- Ties two neighbouring legs of a robot's steel base together near the floor.
- The legs are 80 × 80 × 6 mm square tube, with 220 mm between their facing sides. The tie's centre lies 160 mm above the floor, on the legs' middle line.
- On one of the four ties stands an air unit of 0.75 kg. Its foot is 40 × 160 mm, with two M4 screws, 68 mm to each side of mid-span.
- Under two of them runs an 8 mm cable, on a stick-on mount 12 mm square.
- When the robot turns at its peak torque, each leg bends the tie's end with up to 75 N m, either way.
- Coolant mist; 240 a year.

The legs are mild steel tube, so I weld in a tie of the same kind: S235 hollow section, 40 × 60 × 4 mm, sawn square to 220 mm. It needs no other forming.

The 60 mm side stands upright, against the bending. Its section modulus is about 11,000 mm³, so 75 N m gives 7 MPa. The 40 mm width matches the air unit's foot, and leaves 20 mm of leg on each side. The leg's corner takes 12 mm of that, so 8 mm is flat for the weld.

Two M4 threads go through the 4 mm upper wall, 68 mm from the middle. All four ties have them, so any one fits any side. The holes also vent the tube, which the end welds would otherwise close. Powder coating follows, together with the whole base. It clogs the threads, so an M4 tap clears them afterwards.

The air unit's own screws fill the holes on its tie. On the other three ties the holes face up, so if they stayed open, coolant would get in and rust the tube from inside. An M4 × 8 button screw with thread sealant therefore closes each of these six holes, once the tap has cleared it.

CAD program (CadQuery, mm):

```python
"""Base brace. It lies along z, from the middle of one sawn end; y is up."""

import cadquery as cq

FOOT_BOLTS = 150
AIR_UNIT_SCREWS = (-68, 68)
LEG = 80
BEAM_W = 40
BEAM_H = 60
BEAM_WALL = 4


def box_tube(width, height, wall, length):
    outside = cq.Workplane("XY").rect(width, height).extrude(length).edges("|Z").fillet(2 * wall)
    inside = cq.Workplane("XY").rect(width - 2 * wall, height - 2 * wall).extrude(length).edges("|Z").fillet(wall)
    return outside.cut(inside)


brace = (
    box_tube(BEAM_W, BEAM_H, BEAM_WALL, 2 * FOOT_BOLTS - LEG)
    .copyWorkplane(cq.Workplane("XZ", origin=(0, BEAM_H / 2, 0)))
    .pushPoints([(0, FOOT_BOLTS - LEG / 2 + z) for z in AIR_UNIT_SCREWS])
    .circle(4 / 2)
    .cutBlind(BEAM_WALL)  # they also vent the weld; after coating, screws close them on every tie
)

result = brace
```
